The front of a drone motor's rotor joins its magnet ring to the shaft and propeller, passes 1.94 N m at 10,124 rpm, and must let cooling air reach the winding behind it. Taking the ring's front face as zero and forward as positive, the ring has a 56.2 mm bore and 60.4 mm outside; fourteen magnets, 11 mm wide and 26.8 mm in inner radius, end at -2.5 mm and need even spacing; the shaft has a 6.52 mm seat above a shoulder at -0.8 mm, and the propeller is clamped by a nut against a face at 6.3 mm. Fixed winding reaches 1.3 mm, and a hard push can move the rotor 0.3 mm rearward; 5,000 are made yearly for outdoor use.

Ring and shaft must be concentric, so spigot, rim and hub bore are turned in one chucking from 6061-T6 bar. The alloy is light and bears the lasting stress of two press fits outdoors. Anodising is masked on both fits.

The 56.23 mm spigot presses 0.03 mm into the ring. That centres the ring but can't be trusted to hold it: tolerances can leave 0.01 mm, which 15 °C of cooling takes away, as aluminium shrinks more than steel. So retaining compound goes on spigot and rim, some 700 mm², and carries the torque: 1.94 N m at 28.1 mm radius is 69 N, or 0.1 MPa. Notches 11.1 mm wide in its end leave fourteen fingers, 0.85 mm at their narrowest, which space the magnets. The hub bore is 6.5 mm, a 0.02 mm press on the shaft.

The floor lies at 2.1 mm. That clears the winding by 0.8 mm, and by 0.5 mm after a hard push.

Five windows let air through. The 6 mm spokes between them carry little: at 18 mm radius, 1.94 N m is about 22 N on each. Fifteen 90° grooves, 0.5 mm deep, make teeth on the propeller seat, so drive doesn't rest on smooth friction alone.

CAD program (CadQuery, mm):

```python
"""Cap."""

import math

import cadquery as cq

BELL_D = 60.4
BODY_L = 35.3  # mounting face to propeller seat
BEARING_W = 6
STATOR_D, STATOR_L, STATOR_AT = 53, 15, 11.5
STATOR_END = STATOR_AT + STATOR_L
FRONT_BEARING_AT = 19.7  # sunk in the tube, which leaves room for the wave spring
RING_AT = 11
RING_L = 18
RING_BORE = 56.2  # the wall behind the magnets carries their flux from pole to pole
SEAM_AT, SEAM = RING_AT + RING_L, 0.15
POLES = 14
MAGNET_W = 11
MAGNET_T = 1.2
AIR_GAP = 0.3
MAGNET_IN = STATOR_D / 2 + AIR_GAP
SHIM_T = 0.2
SPRING_H = 1.1
SHIM_AT = FRONT_BEARING_AT + BEARING_W
SPRING_AT = SHIM_AT + SHIM_T
SHAFT_AT = 2
STOP_Z = SPRING_AT + SPRING_H - SHAFT_AT
STOP_L = 1.2
HUB_BORE = 6.5
HUB_SEAT_Z = STOP_Z + STOP_L
RIM_L, RIM_EDGE = 3.5, 0.4
SPIGOT_D, SPIGOT_BORE = RING_BORE + 0.03, 2 * MAGNET_IN  # press fit, which centres the ring; spigot and bore are gauged to 0.01 each way
NOTCH_Z, NOTCH_W, FINGER_L = STATOR_END - SEAM_AT, MAGNET_W + 0.1, 1.5  # fingers space the magnets
SPIGOT_Z = NOTCH_Z - FINGER_L
HUB_Z, HUB_D, FLOOR_Z, FLOOR_R = SHAFT_AT + HUB_SEAT_Z - SEAM_AT, 13, 2.1, 1  # the floor clears the end turns with the wave spring pressed solid
PROP_SEAT_Z, PROP_SEAT_D, CROWN_Z, CROWN_D = BODY_L - SEAM_AT, 16, 5.6, 18
BROW_Z, BROW_D = 4.5, 53  # where the crown falls to the rim
SPOKES, SPOKE_W = 5, 6
WINDOW_IN, WINDOW_OUT, WINDOW_R, WINDOW_EDGE = 10.5, 25.5, 3, 0.3
GRIP_GROOVES, GRIP_DEEP, GRIP_FROM = 15, 0.5, 4.8  # the seat's teeth drive the propeller


def turned(profile):
    """The half section through (radius, z) points, for a revolve about Z."""
    return cq.Workplane("XZ").polyline(profile).close()


def window_outline():
    """One cooling window, about +X."""
    def corner(radius):
        angle = math.pi / SPOKES - math.asin(SPOKE_W / 2 / radius)
        return radius * math.cos(angle), radius * math.sin(angle)

    (x_in, y_in), (x_out, y_out) = corner(WINDOW_IN), corner(WINDOW_OUT)
    return (
        cq.Workplane("XY")
        .moveTo(x_in, -y_in)
        .threePointArc((WINDOW_IN, 0), (x_in, y_in))
        .lineTo(x_out, y_out)
        .threePointArc((WINDOW_OUT, 0), (x_out, -y_out))
        .close()
    )


def grip_groove():
    """The room of one 90 degree groove, along +X, with its root at z = 0."""
    reach = 2 * GRIP_DEEP
    return (
        cq.Workplane("YZ", origin=(GRIP_FROM, 0, 0))
        .polyline([(0, 0), (reach, reach), (-reach, reach)])
        .close()
        .extrude(CROWN_D / 2 - GRIP_FROM)
        .union(cq.Workplane(obj=cq.Solid.makeCone(0, reach, reach, pnt=cq.Vector(GRIP_FROM, 0, 0))))
    )


rim, spigot, bore = BELL_D / 2, SPIGOT_D / 2, HUB_BORE / 2
window = window_outline().extrude(PROP_SEAT_Z).edges("|Z").fillet(WINDOW_R)
groove = grip_groove().translate((0, 0, PROP_SEAT_Z - GRIP_DEEP))

cap = (
    turned([(bore, HUB_Z + RIM_EDGE), (bore + RIM_EDGE, HUB_Z), (HUB_D / 2, HUB_Z), (HUB_D / 2, FLOOR_Z),
            (SPIGOT_BORE / 2, FLOOR_Z), (SPIGOT_BORE / 2, SPIGOT_Z), (spigot - RIM_EDGE, SPIGOT_Z),
            (spigot, SPIGOT_Z + RIM_EDGE), (spigot, 0), (rim - SEAM, 0), (rim, SEAM), (rim, RIM_L - RIM_EDGE),
            (rim - RIM_EDGE, RIM_L), (BROW_D / 2, BROW_Z), (CROWN_D / 2, CROWN_Z), (PROP_SEAT_D / 2, PROP_SEAT_Z),
            (bore, PROP_SEAT_Z)])
    .revolve(360, (0, 0, 0), (0, 1, 0))
    .edges("%CIRCLE")
    .filter(lambda edge: abs(edge.Center().z - FLOOR_Z) < 1e-4)
    .fillet(FLOOR_R)
)

# cooling windows between the spokes
for i in range(SPOKES):
    cap = cap.cut(window.rotate((0, 0, 0), (0, 0, 1), (i + 0.5) * 360 / SPOKES))
crown = max(cap.faces("%CONE").vals(), key=lambda face: face.Area())
cap = cap.newObject([edge for wire in crown.innerWires() for edge in wire.Edges()]).chamfer(WINDOW_EDGE)

# notches for the magnets' ends
notches = (
    cq.Workplane("XY", origin=(0, 0, SPIGOT_Z))
    .polarArray(MAGNET_IN, 0, 360, POLES)
    .rect(4 * MAGNET_T, NOTCH_W)
    .extrude(FINGER_L)
)
cap = cap.cut(notches)

# teeth of the propeller seat
for i in range(GRIP_GROOVES):
    cap = cap.cut(groove.rotate((0, 0, 0), (0, 0, 1), i * 360 / GRIP_GROOVES))

result = cap
```
